Between the upper bearing of a ball screw and its M8 × 1 locknut, something must carry the preload and lift the nut to where its set screw can be reached. Measured from the bearing's inner ring (8 mm bore, 12.5 mm outside), a fixed retainer with a 19 mm bore surrounds the shaft up to 6.6 mm. The shaft's thread starts at 3.5 mm and ends at 12 mm. The locknut is 6.5 mm high and has an M3 set screw at mid-height, driven from the side. It is tightened to 2.5 N m, and the shaft may pull on it with another 1,070 N. Everything turns at up to 3,000 rpm in dry air. Annual quantity: 300.

Two limits fix the length. The set screw's lower edge lies 1.75 mm above the nut's base and must clear the retainer at 6.6 mm, so the spacer needs at least 4.85 mm. The nut must stay on the thread, so 12 − 6.5 = 5.5 mm is the most. I take 5.5, which leaves 0.65 mm under the set screw.

The outside is 12 mm, just inside the inner ring's 12.5, so it cannot rub on the seal or outer ring. The 8.1 mm bore slides over the thread.

At 2.5 N m the nut presses with roughly 2.5 / (0.2 × 0.008) = 1.6 kN. With the 1,070 N pull on top, the 43 mm² left between the chamfers see about 62 MPa, easy for stainless 303. Faces out of parallel would bend the shaft, so after turning and reaming they are ground.

CAD program (build123d, mm):

```python
"""Bearing spacer."""

from build123d import *

LEAD_IN = 0.3
SPACER_D, SPACER_BORE, SPACER_L = 12, 8.1, 5.5
UP = (Align.CENTER, Align.CENTER, Align.MIN)
DOWN = (Align.CENTER, Align.CENTER, Align.MAX)
FACE_DOWN = Rot(180, 0, 0)


def seat(d, depth, lead=LEAD_IN):
    """A bore with a lead-in chamfer."""
    Cylinder(d / 2, depth, align=DOWN, mode=Mode.SUBTRACT)
    Cone(d / 2, d / 2 + lead, lead, align=DOWN, mode=Mode.SUBTRACT)


with BuildPart() as spacer:
    Cylinder(SPACER_D / 2, SPACER_L, align=UP)
    chamfer(spacer.edges().filter_by(GeomType.CIRCLE), LEAD_IN)
    with Locations((0, 0, SPACER_L), FACE_DOWN):
        seat(SPACER_BORE, SPACER_L)

result = spacer.part
```
